Weld spatter falls on top of a gripper head and would get into its cam mechanism. We want a lid for it.

The head's top is flat and 55 mm square. Taking its centre as datum, M5 threads, 10 mm deep, wait at (-19.5, 20.5) and (19.5, -20.5), one in each of the head's two side plates. The gripper's arms come up past two opposite edges, from about 30 mm off the centre, and the closed fingers hang 8 mm above the head's top. Nothing may touch them.

The lid carries no load beyond spatter and the odd knock. It comes off whenever the mechanism is greased, with the gripper still on its robot. Quantity: 400 a year.

A flat plate does the whole job: 55 mm square to match the head, with nothing beyond its edge for the arms to strike.

It is 4 mm thick. That takes the full 3.1 mm head of a countersunk M5 screw, so the top stays flush and half of the 8 mm under the fingers stays free. Two screws on a diagonal hold it, one into each side plate, and both can be reached from above when the head needs grease.

The outline is laser cut from 6061-T6 sheet, which needs no tooling at this volume. The two countersinks, 11.3 mm wide at the top, follow in a jig. Corners are rounded to 9 mm. Tumbling takes off the cut edge's burr, and hard anodising finishes it.

The part in CadQuery (millimetres):

```python
"""Top cover."""

import cadquery as cq

SQUARE = 55
COVER_T = 4
CLEAR = {3: 3.4, 4: 4.5, 5: 5.5, 6: 6.6, 8: 9}
COVER_R = 9
COVER_SCREW = (-19.5, 20.5)
COVER_SINK_D = 11.3
COVER_SCREWS = [COVER_SCREW, (-COVER_SCREW[0], -COVER_SCREW[1])]

cover = (
    cq.Workplane("XY")
    .rect(SQUARE, SQUARE)
    .extrude(COVER_T)
    .edges("|Z")
    .fillet(COVER_R)
    .faces(">Z")
    .workplane(origin=(0, 0, COVER_T))
    .pushPoints(COVER_SCREWS)
    .cskHole(CLEAR[5], COVER_SINK_D, 90)
)

result = cover
```
